Our label gun takes rolls of 21 to 22 mm width on a 38.1 mm core. This part carries the roll inside a tower and swings up out of it, so that a new roll can be slid on from the near side.

Datum is its pivot, x back and z up; widths are from the middle plane. The pivot is a fixed boss, 5.6 mm thick at 16 mm out on the far side, tapering to 5.26 mm at the middle. From 4 mm on the near side, a separate sleeve continues on the boss and must turn with the holder.

The roll's centre is at x = -28, z = -33.5. Ribs on the near side close the roll's room at 11.2 mm. The tower's far rim is at 13.6 mm, and the inner face of its front wall at x = -39.6; the holder must click shut there and open by thumb. When shut, the plate's round edge rests on a fixed rib at x = -11.1, z = -47.6, which reaches in from the far side to 11.9 mm. With the holder open, users push rolls home with about 15 N. We build 200,000 guns a year.

I make plate, hub, pivot barrel and catch as one ABS moulding. The plate lies from 11.2 to 13.4 mm out. That gives the roll 22.4 mm of room, and 2.2 mm of thickness against the 15 N push. I estimate 31 MPa there, where ABS yields at 42; a sideways push of about 20 N would bend it for good.

The hub is 37.6 mm across with a 1.8 mm wall. A roll hangs on the hub's top, so only the upper part runs the full 22 mm; below, it is cut back to 10 mm.

The catch is a tongue cut free in the plate, 8 mm wide and about 26 mm long. Its nib reaches 1.6 mm behind the tower's wall, so the tongue bends by a strain of 3 x 2.2 x 1.6 / (2 x 26^2) = 0.8 %. A 60 degree holding face lets a thumb at the plate's front corner pull it open. The barrel's end has four teeth that key the sleeve.

The model, in CadQuery:

```python
"""Roll holder. A plate with a scalloped thumb edge, and the hub that enters the roll's core."""

import cadquery as cq
from math import cos, radians, sin, tan


def polar(r, angle, centre=(0, 0)):
    return centre[0] + r * cos(radians(angle)), centre[1] + r * sin(radians(angle))


def minus(a, b):
    return a[0] - b[0], a[1] - b[1]


fine_slope = 0.6
boss_d = 5.6
tower_boss = (124.5, 129.5)
roll_at = (96.5, 96)
core_d = 38.1
holder_in, holder_out, holder_r, seam_y = 11.2, 13.4, 5.2, -4
roll_hub = minus(roll_at, tower_boss)
flange_r, hub_length, hub_ring, nib_h, holder_nib = 22, 22, 10, 1.8, minus((84.9, 96), tower_boss)


def side(level=0):
    """The side view, so far toward the viewer."""
    return cq.Workplane("XZ", origin=(0, -level, 0))


def outline(corners, amount):
    """A polygon raised from the plate's inner face; a third number rounds that corner."""
    prism = side(-holder_in).polyline([c[:2] for c in corners]).close().extrude(amount)
    for c in corners:
        if len(c) > 2:
            corner = cq.selectors.NearestToPointSelector((c[0], holder_in - amount / 2, c[1]))
            prism = prism.edges("|Y").edges(corner).fillet(c[2])
    return prism


def box(x0, x1, y0, y1, amount):
    return outline([(x0, y0), (x1, y0), (x1, y1), (x0, y1)], amount)


def drafted(r, y, length, angle, centre=(0, 0)):
    """A round boss from y toward the viewer, with draft."""
    cone = cq.Solid.makeCone(
        r, r - length * tan(radians(angle)), length,
        cq.Vector(centre[0], y, centre[1]), cq.Vector(0, -1, 0),
    )
    return cq.Workplane(obj=cone)


tongue_w, tongue_length, nib_w = 8, 26, 5
plate_t = holder_in - holder_out

edge = [(-49.5, 5, 1.5), (-46.3, -3.5, 4), (-47, -8, 3), (-46, -13)]

# its upper part carries the roll over the whole width
hub = drafted((core_d - 0.5) / 2, holder_in, hub_length, fine_slope, roll_hub).cut(
    drafted((core_d - 4.1) / 2, holder_in, hub_length, -fine_slope, roll_hub)
)
hub = hub.cut(
    cq.Workplane("YZ", origin=(roll_hub[0], 0, 0))
    .polyline([(y, roll_hub[1] + z) for y, z in (
        (holder_in - hub_ring, -core_d),
        (holder_in - hub_ring, -12),
        (holder_in - hub_length, -4),
        (holder_in - hub_length, -core_d),
    )])
    .close()
    .extrude(core_d, both=True)
)

holder = (
    outline([(0, holder_r), *edge, (-46, -34), (-15, -46), (4.3, -9, 2), (4.3, 0)], plate_t)
    .union(side(-holder_in).circle(holder_r).extrude(plate_t))
    .union(side(-holder_in).moveTo(*roll_hub).circle(flange_r).extrude(plate_t))
)

# a tongue whose nib clicks behind the tower's rim
x, z = holder_nib
holder = holder.cut(
    box(x - 1.7, x + tongue_length, z - tongue_w / 2 - 1.2, z + tongue_w / 2 + 1.2, plate_t)
).union(box(x - 0.5, x + tongue_length, z - tongue_w / 2, z + tongue_w / 2, plate_t))

# it holds with a face of 60 degrees, and goes in on a ramp of 35
crest = x + nib_h / tan(radians(60))
holder = holder.union(
    cq.Workplane("XY", origin=(0, 0, z))
    .polyline([
        (x, holder_out),
        (crest, holder_out + nib_h),
        (crest + 0.5, holder_out + nib_h),
        (crest + 0.5 + nib_h / tan(radians(35)), holder_out),
    ])
    .close()
    .extrude(nib_w / 2, both=True)
)

# a bead runs round the thumb's corner
holder = holder.union(
    outline([*edge[:2], (-46.6, -5.5), (-44.2, -5.5), (-44, -3), (-46, 3.4), (-38, 3.4), (-38, 5)], 1)
)

# blends the barrel into the plate
holder = holder.union(drafted(11.6 / 2, holder_in, 2.6, 45, (-1.6, -1)))
holder = holder.union(hub)

# the barrel from the plate to the seam, where four teeth key it to the other half
holder = holder.union(drafted(holder_r - 0.1 + 0.04, holder_in, holder_in - seam_y + 1, fine_slope))
holder = holder.cut(drafted(boss_d / 2 + 0.18, holder_out, holder_out - seam_y + 1, fine_slope))
for a in range(45, 360, 90):
    holder = holder.cut(
        side(1 - seam_y).polyline([(0, 0), polar(8, a - 1.2), polar(8, a + 46.2)]).close().extrude(-2)
    )

result = holder
```
